Each wheel of a toy robot has a small gearbox; this is the half that carries motor and shafts. 200,000 a year. Datum: wheel axle, x toward the motor, depth d from the seam with the cover.

- Cover: 2.3 × 8 screws at (35, ±11.8), heads seated 2.6 beyond the seam.
- Axle: 2.5 mm, ending at d 9; its 5 mm collar ends at d 6.6.
- Gears on fixed 2 mm pins at x 10.5, 20.5, 30.5; the pins end at d 7.5. Hubs end at d 1.6, 2 and 5; the largest gear is 15.7 mm across.
- The last gear is a crown, its rim's back at d 4.5. The motor's pinion meshes at x 37 to 38 and pushes the rim inward; little tilt is allowed.
- Motor, centred on the seam: x 44 to 69, 20.1 mm round, 15.1 over flats that face the depth. Nose 6.15, tail 9.9 mm; terminals at ±7.2 behind.
- The pod's wall lies at d 9.5.
- Greased; up to 11 N on a pin.

Gears run well only if their centres hold, so one bearing of the axle and one seat of each pin are in this one moulding; the cover holds the other ends. ABS shrinks little and evenly, and plain moulded holes serve at these loads.

The tray is 9 mm deep with 1.2 mm walls, 0.5 clear of the pod. It is 19 mm wide round the gears and 23 round the motor.

The pins sit in 2.05 mm seats. Their bosses stop just short of the hubs, by 0.2 mm for two gears and 0.1 for the crown; the cover leaves as much again, which makes 0.4 and 0.2 mm of end play. A small pad stands 0.2 behind the crown's rim under the mesh, so the pinion can't tilt it out of engagement.

The axle runs in a 2.65 mm hole, with its collar 0.2 from the boss.

A wall in front of the motor fits its nose, the end wall fits its tail and has slots for the terminals, and two ribs bear on its flat. Round spigots at the screws enter the cover by 1 mm and line the halves up.

The model, in CadQuery:

```python
"""Gear case. The origin is on the wheel axle at the seam; the case is drawn upward and then mirrored, so depth d is -z."""

from math import radians, tan
import cadquery as cq

RIB = 1.2
DRAFT, LEAST_DRAFT = 1.0, 0.5
FIT = 0.1
PILOT_D = 1.9
BOSS_D = 4.8
BOSS_ENTRY = 1.0
PIN_D = 2
PIN_SEAT = 2.05
MODULE = 0.5
SMALL_TEETH, LARGE_TEETH = 10, 30  # second and third stage
LAST_TEETH, OUTPUT_TEETH = 12, 30
THIRD_AT = MODULE * (LAST_TEETH + OUTPUT_TEETH) / 2
SECOND_AT = THIRD_AT + MODULE * (SMALL_TEETH + LARGE_TEETH) / 2
CROWN_AT = SECOND_AT + MODULE * (SMALL_TEETH + LARGE_TEETH) / 2
END_PLAY = 0.2
CROWN_Z = (-5, -4.5, -3.3, -2.1, 4)  # hub end, back, tooth root, tooth tip, pinion end
CROWN_R, CROWN_PLAY = (6.4, 7.4), 0.1
CROWN_PAD_D = 2.4  # backs the crown's rim under the mesh, so that 1.5 teeth or more stay engaged
SECOND_Z, THIRD_Z = (-2, -1.3, 3.6), (-1.6, 1.2, 6.6)  # hub end, wheel, pinion end
AXLE_D = 2.5
COLLAR_D = 5
COLLAR_Z = (-6.6, -5.6)
MOTOR_AT, MOTOR_D, MOTOR_FLATS, MOTOR_L = 44, 20.1, 15.1, 25  # 130 size
MOTOR_NOSE = (6.15, 1.7)
MOTOR_TAIL = (9.9, 2.3)
TAG_Y, TAG = 7.2, (4, 1.6, 0.3)  # motor terminals
CASE_WALL, CASE_R, CASE_MOTOR_R = 1.2, 9.5, 11.5
CASE_DEPTH = 9
PIN_Z = -7.5
CASE_SCREWS = [(35, 11.8), (35, -11.8)]


def slope(angle):
    return tan(radians(angle))


def turned(profile):
    """An outline of (radius, height) revolved about the z axis."""
    return cq.Workplane("XZ").polyline(profile).close().revolve(360, (0, 0, 0), (0, 1, 0))


def post(d, length, draft=LEAST_DRAFT):
    """A round post, d across at its foot; it narrows upward, or widens if the draft is negative."""
    return turned([(0, 0), (d / 2, 0), (d / 2 - length * slope(draft), length), (0, length)])


def seat_hole(depth, d, draft=0):
    """A cored hole with a lead-in."""
    return turned([(0, 0), (d / 2 + 0.3, 0), (d / 2, 0.4), (d / 2 - depth * slope(draft), depth), (0, depth)])


def pilot(depth):
    """The hole that a tapping screw cuts its thread in."""
    return seat_hole(depth, PILOT_D, LEAST_DRAFT)


def case_outline(inset=0):
    start, end = MOTOR_AT - CASE_WALL - FIT + inset, MOTOR_AT + MOTOR_L + CASE_WALL + FIT - inset
    r, wide = CASE_R - inset, CASE_MOTOR_R - inset
    return (
        cq.Workplane("XY")
        .moveTo(0, -r)
        .lineTo(start, -r)
        .lineTo(start, -wide)
        .lineTo(end, -wide)
        .lineTo(end, wide)
        .lineTo(start, wide)
        .lineTo(start, r)
        .lineTo(0, r)
        .threePointArc((-r, 0), (0, -r))
        .close()
    )


def case_skin(depth):
    skin = case_outline().extrude(depth, taper=DRAFT)
    for x, y in CASE_SCREWS:
        skin = skin.union(post(BOSS_D + 2 * FIT + RIB, depth, DRAFT).translate((x, y, 0)))
    return skin


def case_half(depth, gear_ends, pin_end, boss_d=2 * PIN_D):
    """A half drawn upward from the seam; gear_ends are the heights at which the three gears end, and each gets its end play."""
    floor = depth - CASE_WALL
    half = case_skin(depth).cut(case_outline(CASE_WALL).extrude(floor, taper=DRAFT))

    wall_x, wall_y, wall_h = CASE_WALL - FIT, 2 * CASE_R - CASE_WALL, floor + FIT
    widening = 2 * wall_h * slope(LEAST_DRAFT)
    half = half.union(
        cq.Workplane("XY", origin=(MOTOR_AT - FIT - CASE_WALL / 2, 0, 0))
        .rect(wall_x, wall_y)
        .workplane(offset=wall_h)
        .rect(wall_x + widening, wall_y + widening)
        .loft(ruled=True)
    )
    for x in (MOTOR_AT + 5, MOTOR_AT + MOTOR_L - 5):
        half = half.union(
            cq.Workplane("XY", origin=(x, 0, MOTOR_FLATS / 2))
            .rect(RIB, MOTOR_D / 2)
            .extrude(floor - MOTOR_FLATS / 2 + FIT)
        )

    nose = cq.Workplane("YZ", origin=(MOTOR_AT - 3, 0, 0)).circle((MOTOR_NOSE[0] + FIT) / 2).extrude(4)
    motor_end = cq.Workplane("YZ", origin=(MOTOR_AT + MOTOR_L - 1, 0, 0))
    tail = motor_end.circle((MOTOR_TAIL[0] + FIT) / 2).extrude(4)
    tags = cq.Workplane("YZ", origin=(MOTOR_AT + MOTOR_L - 1, 0, 0)).rect(2 * TAG_Y + TAG[1] + 1, 2).extrude(4)
    half = half.cut(nose).cut(tail).cut(tags)

    for x, end, play in zip((THIRD_AT, SECOND_AT, CROWN_AT), gear_ends, (END_PLAY, END_PLAY, CROWN_PLAY)):
        at = (x, 0, end + play)
        half = half.union(post(boss_d, floor - end, -DRAFT).translate(at))
        half = half.cut(seat_hole(pin_end - end - play, PIN_SEAT).translate(at))
    return half


def make_gear_case():
    case = case_half(CASE_DEPTH, [-THIRD_Z[0], -SECOND_Z[0], -CROWN_Z[0]], -PIN_Z)
    pad = 2 * CROWN_PLAY - CROWN_Z[1]
    case = case.union(
        post(CROWN_PAD_D, CASE_DEPTH - CASE_WALL / 2 - pad, -DRAFT).translate((CROWN_AT + CROWN_R[0], 0, pad))
    )
    journal = (0, 0, END_PLAY - COLLAR_Z[0])
    case = case.union(post(COLLAR_D + 0.4, CASE_WALL, 0).translate(journal))
    case = case.cut(seat_hole(CASE_DEPTH, AXLE_D + 0.15).translate(journal))
    for x, y in CASE_SCREWS:
        case = case.union(post(BOSS_D - 0.4, BOSS_ENTRY).mirror("XY").translate((x, y, 0)))
        case = case.cut(pilot(CASE_DEPTH).translate((x, y, -BOSS_ENTRY)))
    return case.mirror("XY")


result = make_gear_case()
```
